This cover closes the back of a 120 mm robot joint drum and cools the driver board's power stage. Heights are from the cover's outer face. The shell's spigot, 97.94 across, reaches from 15 down to 13; its four M2.5 threads lie at radius 46.5, at 45°, 135°, 225° and 315°. The 85 mm board, with a tab 21 wide that reaches radius 47.3 at 270°, has its underside at 5.4, with screw heads down to 2.9 and motor leads down to 1.8. A soft thermal pad, 34 × 14 × 2, must be squeezed by 0.4 under the board; its centre is at x 26.1, y 7.4, with its long side at -70°. A power socket 15 wide, from 7 to 12.2 high, opens at 270° with its mouth at radius 49. Indoor use, no fan, 500 a year.

The cover carries no joint load, so 6061 is strong enough, and it conducts the board's heat outward. At 500 a year it is turned as a cup, milled inside and anodised.

The floor is 1.5 thick, which leaves 0.3 under the lowest lead. Only under the power stage does it rise, to a land at 3.8: 5.4 less the pad's squeezed 1.6. The land is 35 × 15, half a millimetre larger than the pad all round.

Outside it is 102 across, with a 98 bore over the shell's spigot. Four arc pockets thin the wall to 2, clear the board's tab and leave bosses for the screws. These are counterbored 5 deep from behind, so the heads lie under the face.

A flat at radius 50 brings the wall close to the socket's mouth, and leaves it 1 thick below the window. The window there is 17 wide with its sill at 6, which leaves 1 beside and below the socket. It runs out through the rim, so the cover slides over the socket from behind.

CAD program (build123d, mm):

```python
"""Rear cover."""

import math
from build123d import *

Z_SHELL = 15
COVER_D = 102
FLAT_R, WINDOW_W, Z_SILL, PORT_ANGLE = 50, 17, 6, 270
EDGE, LEAD_IN = 0.3, 0.5
M25_CLEAR = 2.9
M25_BORE_D = 5
Z_SPIGOT = 13
SPIGOT_D = 98
SCALLOP_W = 11
COVER_SCREWS, COVER_SCREW_R, COVER_START, COVER_BORE_DEPTH = 4, 46.5, 45, 5
COVER_BORE_D, COVER_FLOOR, COVER_SCALLOP_SPAN = 86, 1.5, 66
COVER_SCALLOP_R = SPIGOT_D / 2 - SCALLOP_W / 2
BOARD_TURN = -70
BOARD_T = 1.6
STANDOFF_L = 6
Z_BOARD_TOP = Z_SPIGOT - STANDOFF_L
Z_BOARD = Z_BOARD_TOP - BOARD_T
PAD_AT, PAD_L, PAD_W, PAD_CORNER, PAD_T, PAD_SQUEEZE, LAND_MARGIN = (2, 27), 34, 14, 2, 2, 0.4, 0.5
Z_LAND = Z_BOARD - PAD_T + PAD_SQUEEZE


def polar(radius, angle):
    return radius * math.cos(math.radians(angle)), radius * math.sin(math.radians(angle))


def corner_points(section, k):
    """Corner k of a section (radius, level, chamfer): one point, or both ends of its chamfer."""
    r, z, *cut = section[k % len(section)]
    if not cut:
        return [(r, z)]
    neighbours = section[(k - 1) % len(section)], section[(k + 1) % len(section)]
    shares = [cut[0] / math.dist((r, z), n[:2]) for n in neighbours]
    return [(r + (n[0] - r) * f, z + (n[1] - z) * f) for n, f in zip(neighbours, shares)]


def half_section(section):
    with BuildSketch(Plane.XZ) as sketch:
        with BuildLine():
            Polyline(*[p for k in range(len(section)) for p in corner_points(section, k)], close=True)
        make_face()
    return sketch.sketch


def arc_slots(radius, span, width, count, start):
    with BuildSketch() as slots:
        for k in range(count):
            SlotArc(Edge.make_three_point_arc(*[polar(radius, start + 360 * k / count + a * span / 2) for a in (-1, 0, 1)]), width)
    return slots.sketch


COVER_SECTION = [
    (0, 0), (COVER_D / 2, 0, LEAD_IN), (COVER_D / 2, Z_SHELL, EDGE), (SPIGOT_D / 2, Z_SHELL, EDGE), (SPIGOT_D / 2, Z_SPIGOT),
    (COVER_BORE_D / 2, Z_SPIGOT, LEAD_IN), (COVER_BORE_D / 2, Z_LAND), (0, Z_LAND)]


def cover_scallops():
    return arc_slots(COVER_SCALLOP_R, COVER_SCALLOP_SPAN, SCALLOP_W, COVER_SCREWS, COVER_START + 180 / COVER_SCREWS)


def cover_land():
    with BuildSketch() as land:
        with Locations(Rot(Z=BOARD_TURN) * Pos(*PAD_AT)):
            RectangleRounded(PAD_L + 2 * LAND_MARGIN, PAD_W + 2 * LAND_MARGIN, PAD_CORNER + LAND_MARGIN)
    return land.sketch


def cover_pocket():
    with BuildSketch() as pocket:
        Circle(COVER_BORE_D / 2)
        add(cover_scallops())
        add(cover_land(), mode=Mode.SUBTRACT)
    return pocket.sketch


with BuildPart() as cover:
    revolve(half_section(COVER_SECTION), Axis.Z)
    extrude(Pos(Z=COVER_FLOOR) * cover_pocket(), Z_SHELL - COVER_FLOOR, dir=(0, 0, 1), mode=Mode.SUBTRACT)  # the land cools the power stage
    with BuildSketch():  # flat round the socket
        with PolarLocations(FLAT_R, 1, PORT_ANGLE):
            Rectangle(COVER_D, COVER_D, align=(Align.MIN, Align.CENTER))
    extrude(amount=Z_SHELL, mode=Mode.SUBTRACT)
    with BuildSketch(Plane.XY.offset(Z_SILL)):  # socket window, 1 clear of the socket below and beside it
        with PolarLocations(FLAT_R, 1, PORT_ANGLE):
            Rectangle(SCALLOP_W, WINDOW_W)
    extrude(amount=Z_SHELL - Z_SILL, mode=Mode.SUBTRACT)
    with Locations(Plane.XY.rotated((180, 0, 0))):  # screws from behind
        with PolarLocations(COVER_SCREW_R, COVER_SCREWS, COVER_START):
            CounterBoreHole(M25_CLEAR / 2, M25_BORE_D / 2, COVER_BORE_DEPTH)

result = cover.part
```
